We need the running surface for the drive wheels of an indoor patrol robot. The wheel is a turned aluminium hub with a plain rim, 134 mm in diameter and 30 mm wide. Its axle stands 75 mm above the floor.

Each wheel carries 45 to 76 N and pulls with up to 60 N at the floor. It runs 8 hours a night at 0.8 m/s on tile, carpet and polished concrete, crosses joints up to 3 mm, and often turns on the spot. Floors may carry traces of oil and cleaning polish. It must never creep round the rim. The base plate's cut-out begins 5 mm inboard of the rim's edge, so nothing may bulge that way. Quantity is 240 a year.

The axle height fixes the outside at 150 mm, which leaves 8 mm of rubber over the 134 mm rim. That is enough to roll over a 3 mm joint without the rim striking it.

I chose NBR because it stands oil and wears well. Rubber does not bond to bare aluminium, so the rim is first degreased, blasted and coated with a rubber-to-metal bonding agent for NBR. The tyre is then pressed and cured on the hub, so it cannot creep. A pull of 60 N at the floor is 67 N at the rim, spread over 12,600 mm² of bond, about 0.005 MPa. One simple press mould does it, shutting on the rim's edges, so the tyre is exactly as wide as the rim and nothing stands out toward the base plate.

Both outer edges are rounded to 4 mm. That leaves a flat tread 22 mm wide, and no sharp corner catches a joint when the robot turns on the spot.

The part in CadQuery (millimetres):

```python
"""Tyre."""

import cadquery as cq

WHEEL_D = 150
WHEEL_X = (170, 200)
TYRE_T = 8
TYRE_EDGE = 4

WHEEL_W, RIM_D = WHEEL_X[1] - WHEEL_X[0], WHEEL_D - 2 * TYRE_T

tyre = (
    cq.Workplane("XY")
    .circle(WHEEL_D / 2)
    .extrude(WHEEL_W)
    .edges("%CIRCLE")
    .fillet(TYRE_EDGE)
    .cut(cq.Workplane("XY").circle(RIM_D / 2).extrude(WHEEL_W))
)

result = tyre
```
